A relay with bare 480 V terminals needs a warning on its side, where the fitter sees it before reaching for the screws. The place is a smooth, flat wall of glass-filled PBT, 17.7 mm high and over 50 mm long, which may reach 75 °C inside a damp cabinet and gets brushed by cables and hands. It goes on as the last step of assembly, 50,000 times a year, and nothing may stick out beyond the wall's upper or lower edge or add more than 0.2 mm to the relay's width.

The wall's height is the limit, so the warning should fill it. A hexagon 17 mm across flats, with two flats parallel to the wall's edges, leaves about 0.35 mm above and below. It gives 0.866 x 17² = 250 mm² for the warning, a tenth more than a circle of the same height, and its 120° corners catch less readily than square ones. They are also rounded to 0.5 mm, so that passing cables don't lift them.

Blank film would warn nobody of the 480 V, so it is screen-printed with ISO 7010 W012: the black flash in a yellow triangle with a black border, 12 mm a side, centred and upright on the wall. The triangle's corners stay 1.5 mm inside the film's edge, in case the cut strays from the print. The ink is a UV-cured one, which withstands the rubbing of cables and hands. Its two layers bring the sticker to about 0.12 mm, within the 0.2 mm allowed. The model shows the film without its ink.

White polyester film with its own adhesive stands the heat and damp and needs no separate glue at the end of the line. At 0.1 mm it takes half of the width allowed. The plain outline, without holes or inward corners, is cut on a simple steel-rule die. The small margin asks for care in placing: a stop against the wall's edge will help. The hexagon fits the wall six ways and the sign only one, so the stickers all lie the same way up on their roll.

The model, in build123d:

```python
"""Sticker, its adhesive face on z = 0; X points up the wall."""

from build123d import *

STICKER_AF = 17
STICKER_T = 0.1
STICKER_R = 0.5

with BuildPart() as sticker:
    with BuildSketch() as sketch:
        RegularPolygon(STICKER_AF / 2, 6, major_radius=False, rotation=30)
        fillet(sketch.vertices(), STICKER_R)
    extrude(amount=STICKER_T)  # its top face is printed with ISO 7010 W012, 12 mm a side, pointing to +X

result = sticker.part
```
